This cover closes the left flank of a rolling pipe camera, over its circuit board and wiring. The camera frame's flank is flat, 111 x 69 mm, and 35 mm from the roll axis. An O-ring of 1.5 mm cord lies in it on a rounded rectangle of 102 x 55 mm, centred on the flank. Outside it the flank has eight tapped holes, for M2.5 screws that go in 4.5 mm: they lie 4, 42, 81 and 107 mm from its rear end, 31 mm above and below its middle. Inside that ring, parts stand up from the face: a motor bracket with screws to 10.5 mm, a magnet to 9.5 mm and a loop of cable to 11.4 mm. The camera rolls all the way round and should stay within 65 mm of its axis. Sewage is outside and dry gas inside, with up to 0.5 bar either way, and the cover scrapes along walls and gets dropped on its end. The workshop opens it for repairs. Build 150 a year.

Milled from 6061-T6 plate and anodised, the cover has a flat back for the O-ring and a barrel-shaped face cut with a ball mill. The crown stands 54 mm from the roll axis and the long edges 44 mm, so crown and corners both turn within 56 mm and no square edge meets the wall as the camera rolls. The ends do stand square to the pipe: a joint that steps in by more than their 1.2 mm chamfer can catch them, so the camera must be kept off the wall there.

The pocket is 97 x 50 mm and 12 mm deep, which clears the cable loop by 0.6 mm. It stays inside the O-ring, with 1.5 mm of land before the groove. The wall is 7 mm under the crown and about 2 mm at the pocket's long edges.

Half a bar on the area within the ring is about 280 N, or 35 N for each of eight M2.5 screws. They stand outside the O-ring, so they need no seals, and their heads are sunk into the curved face, though their outer rims lie about flush with it. The long edges are rounded 2 mm and both ends chamfered 1.2 mm.

CAD program (CadQuery, mm):

```python
"""Left cheek: the cover of the camera's left flank.

x runs forward along the roll axis, y points left and z up; the flank's rear end is at x = 59.
"""

import cadquery as cq

CLEAR = {1.6: 1.8, 2: 2.2, 2.5: 2.9, 3: 3.4, 4: 4.5, 5: 5.5, 6: 6.6}
SINK = {1.6: 3.4, 2: 4.3, 2.5: 5, 3: 6, 4: 8}
FRAME_REAR = 59
FRAME_FRONT = 170
FRAME_Y = 35
FRAME_Z = 34.5
CHEEK_Y, CHEEK_EDGE, CHEEK_SEAT = 54, 44, 42.5
CAMERA_BREAK, CAMERA_BLEND = 1.2, 2  # chamfer round both ends; radius on the long edges
CHEEK_SCREWS = [(x, z) for x in (63, 101, 140, 166) for z in (-31, 31)]
CHEEK_ROOM = (97, 50, 6)
CHEEK_FLOOR = 47
CAMERA_MID = (FRAME_REAR + FRAME_FRONT) / 2

cheek = (
    cq.Workplane("YZ", origin=(FRAME_REAR, 0, 0))
    .moveTo(CHEEK_EDGE, FRAME_Z)
    .lineTo(FRAME_Y, FRAME_Z)
    .lineTo(FRAME_Y, -FRAME_Z)
    .lineTo(CHEEK_EDGE, -FRAME_Z)
    .threePointArc((CHEEK_Y, 0), (CHEEK_EDGE, FRAME_Z))
    .close()
    .extrude(FRAME_FRONT - FRAME_REAR)
    .edges("|X")
    .edges(">Y")
    .fillet(CAMERA_BLEND)
)
cheek = (
    cheek.faces("<X or >X")
    .edges()
    .filter(lambda edge: edge.Center().y > FRAME_Y + 1)
    .chamfer(CAMERA_BREAK)
)

length, height, radius = CHEEK_ROOM
room = (
    cq.Workplane("XZ", origin=(CAMERA_MID, FRAME_Y, 0))
    .rect(length, height)
    .extrude(-(CHEEK_FLOOR - FRAME_Y))
    .edges("|Y")
    .fillet(radius)
)
cheek = cheek.cut(room)

# The ZX plane faces +y, so its local coordinates are (z, x).
cheek = (
    cheek.copyWorkplane(cq.Workplane("ZX", origin=(0, CHEEK_Y, 0)))
    .pushPoints([(z, x) for x, z in CHEEK_SCREWS])
    .cboreHole(CLEAR[2.5], SINK[2.5], CHEEK_Y - CHEEK_SEAT)
)

result = cheek
```
